- Turns a sealed camera pod in its fork, through a belt pulley that must slip at 0.7 N·m when the camera is knocked.
- Datum: the camera's centreline; distances go outward.
- Pod: aluminium wall from 21 to 27.5 mm, with an 8.5 mm through hole. The joint must be watertight and must come apart for repair.
- Fork: rotary seal for a 10 mm shaft from 28.5 to 30.7; bearing, 10 mm bore, from 32 to 36. The trunnion goes in from outside, after the pod.
- Pulley: brass, from 36.5 to 42.5 mm; its bore will match this part. A disc spring, 6.2 x 12.5 and 0.5 high when fitted, lies in it from 39.9 and presses it inward with 145 N.
- Cover at 43 mm.
- Sewage at 8 m depth outside the seal.
- 60 a year.

Everything goes in from the outside, so the diameters grow outward: 8.5, then 10, then a cone of up to 11.4 mm.

The spigot is pressed into the pod with 0.03 mm of interference over 4.1 mm. Ahead of the press fit a groove takes a 7 x 1 O-ring, which makes the joint tight.

Under the seal and bearing the shaft is 10 mm, less 0.01, so it slides through the bearing. Grit at the seal would score soft steel; 420 stainless is turned, hardened, and ground on that land and on the spigot.

The pulley sits on a greased cone of 10° a side; dry, it would hold about twice as much. With 145 N, a mean radius of 5.4 mm and friction of 0.16 it slips at about 0.7 N·m.

A 6 mm nose ends at 40.4 mm, where the spring is 0.5 high. An M4 screw seats on it and so sets the spring without measuring. The same thread, 7.5 deep, draws the trunnion out for repair.

The model, in CadQuery:

```python
"""Drive trunnion. It slides in its bearing. The screw in its end seats there, which sets the clutch's spring; that thread also draws it out of the pod."""

from math import radians, tan
import cadquery as cq

SLIP = 0.04  # play of a spigot or hub seat, off the shaft
PRESS = 0.03
SNUG = 0.01  # play in the bearing, off the shaft
PITCH = {2: 0.4, 2.5: 0.45, 3: 0.5, 4: 0.7, 5: 0.8, 6: 1, 8: 1.25, 12: 1.5, 20: 1.5, 24: 1.5}
GROOVE = {1: (1.4, 0.75, 0.75), 1.5: (2, 1.15, 1.25), 2: (2.7, 1.5, 1.5)}  # O-ring cord: width of its groove, depth in a face, depth in a spigot
CLUTCH_ANGLE = 10
TILT_CONE, TILT_SPRING_AT, TILT_SPRING = 11.4, 39.9, (6.2, 12.5, 0.35, 0.5)
BELT_AT = 39.5
POD_HIGH = 28
POD_BORE = 42
POD_SEAT = POD_HIGH - 0.5
TILT_SPIGOT, TILT_SPIGOT_SEAL = 8.5, 22.7  # each trunnion's seat in the pod, and its O-ring


def tapped(size, depth, at):
    """A blind thread, with its core hole two pitches deeper."""
    core = round(size - PITCH[size], 2)
    core_depth = depth + 2 * PITCH[size]
    tip = core_depth + core / 2 / tan(radians(59))
    return (
        cq.Workplane("XZ", origin=(0, 0, at))
        .polyline([(0, 0), (size / 2, 0), (size / 2, -depth), (core / 2, -depth), (core / 2, -core_depth), (0, -tip)])
        .close()
        .revolve(360, (0, 0), (0, 1))
    )


def cone_end(d, long):
    """The small end of a clutch's cone."""
    return d - 2 * long * tan(radians(CLUTCH_ANGLE))


TILT_CONE_AT, TILT_SCREW_AT = BELT_AT - 3, TILT_SPRING_AT + TILT_SPRING[3]

top = TILT_SPRING_AT - 0.3
bottom = POD_BORE / 2
edge = 0.2
wide, _, deep = GROOVE[1]
groove_from, groove_to = TILT_SPIGOT_SEAL - wide / 2, TILT_SPIGOT_SEAL + wide / 2

spigot = (TILT_SPIGOT - SLIP) / 2
groove = TILT_SPIGOT / 2 - deep
seat = (TILT_SPIGOT + PRESS) / 2  # the O-ring goes in ahead of the press fit
journal = (10 - SNUG) / 2
nose = (TILT_SPRING[0] - 0.2) / 2

outline = [
    (0, bottom),
    (spigot - edge, bottom),
    (spigot, bottom + edge),
    (spigot, groove_from),
    (groove, groove_from),
    (groove, groove_to),
    (seat, groove_to),
    (seat, POD_SEAT),
    (journal - edge, POD_SEAT),
    (journal, POD_SEAT + edge),
    (journal, TILT_CONE_AT),
    (TILT_CONE / 2, TILT_CONE_AT),
    (cone_end(TILT_CONE, top - TILT_CONE_AT) / 2, top),
    (nose, top),
    (nose, TILT_SCREW_AT - edge),
    (nose - edge, TILT_SCREW_AT),
    (0, TILT_SCREW_AT),
]

trunnion = (
    cq.Workplane("XZ")
    .polyline(outline)
    .close()
    .revolve(360, (0, 0), (0, 1))
    .cut(tapped(4, 7.5, TILT_SCREW_AT))
)

result = trunnion
```
